A motor's magnet ring, 71 mm in bore, 79 mm outside and 22 mm long, with only 1.5 mm of iron behind its magnets, needs a carrier on a shaft that turns at up to 2,600 rpm and gives 10.8 N m. Taking the shaft's collar face as datum and measuring rearward, the 44.06 mm shaft seat runs to 7 mm and the magnet ring from 4.5 to 26.5 mm, while a fixed brake 66 mm across fills the inside from 7.3 mm on. Grease that escapes from the bearing ahead of the collar mustn't reach that brake, and the yearly quantity is 1,000.

The brake occupies the middle, so the hub becomes a drum open to the rear with a web at the front.

The drum has a 68 mm bore, 1 mm clear of the brake all round, and a 70.9 mm outside that leaves a thin glue line under the magnet ring. Its wall is 1.45 mm. C45 steel suits this thin wall, because it adds a path for the magnets' flux behind their own 1.5 mm of iron.

A 75 mm lip stops the magnet ring at its front end. The 3 mm web has no holes: it flings stray grease outward and away from the brake, and stays 1.3 mm off it. A short 52 mm nose lengthens the press seat to 6 mm.

Drum and shaft seat are turned in one chucking, so that the magnets run true in their air gap.

The part in CadQuery (millimetres):

```python
"""Rotor hub. Its closed web flings any grease from the front bearing outward, away from the brake.

z runs forward from the drum's open rear end; the nose meets the shaft's collar face at z = 26.5.
"""

import cadquery as cq

BREAK, LEAD = 0.3, 0.5  # edge break; lead-in of seats and spigots
MOTOR_BOND = 0.1
ROTOR_BORE = 71
ROTOR_L = 22
DRUM_BORE, DRUM_DEEP, HUB_D, HUB_WEB, HUB_NOSE_D, HUB_H = 68, 20.5, 75, 23.5, 52, 26.5
HUB_SEAT_D = 44
HUB_OUT = [
    ((ROTOR_BORE - MOTOR_BOND) / 2 - LEAD, 0),
    ((ROTOR_BORE - MOTOR_BOND) / 2, LEAD),
    ((ROTOR_BORE - MOTOR_BOND) / 2, ROTOR_L),
    (HUB_D / 2, ROTOR_L),
    (HUB_D / 2, HUB_WEB - BREAK),
    (HUB_D / 2 - BREAK, HUB_WEB),
    (HUB_NOSE_D / 2, HUB_WEB),
    (HUB_NOSE_D / 2, HUB_H - LEAD),
    (HUB_NOSE_D / 2 - LEAD, HUB_H),
]
HUB_IN = [
    (DRUM_BORE / 2 + BREAK, 0),
    (DRUM_BORE / 2, BREAK),
    (DRUM_BORE / 2, DRUM_DEEP),
    (HUB_SEAT_D / 2 + BREAK, DRUM_DEEP),
    (HUB_SEAT_D / 2, DRUM_DEEP + BREAK),
    (HUB_SEAT_D / 2, HUB_H - LEAD),
    (HUB_SEAT_D / 2 + LEAD, HUB_H),
]

hub = (
    cq.Workplane("XZ")
    .polyline(HUB_OUT + HUB_IN[::-1])
    .close()
    .revolve(360, (0, 0, 0), (0, 1, 0))
)

result = hub
```
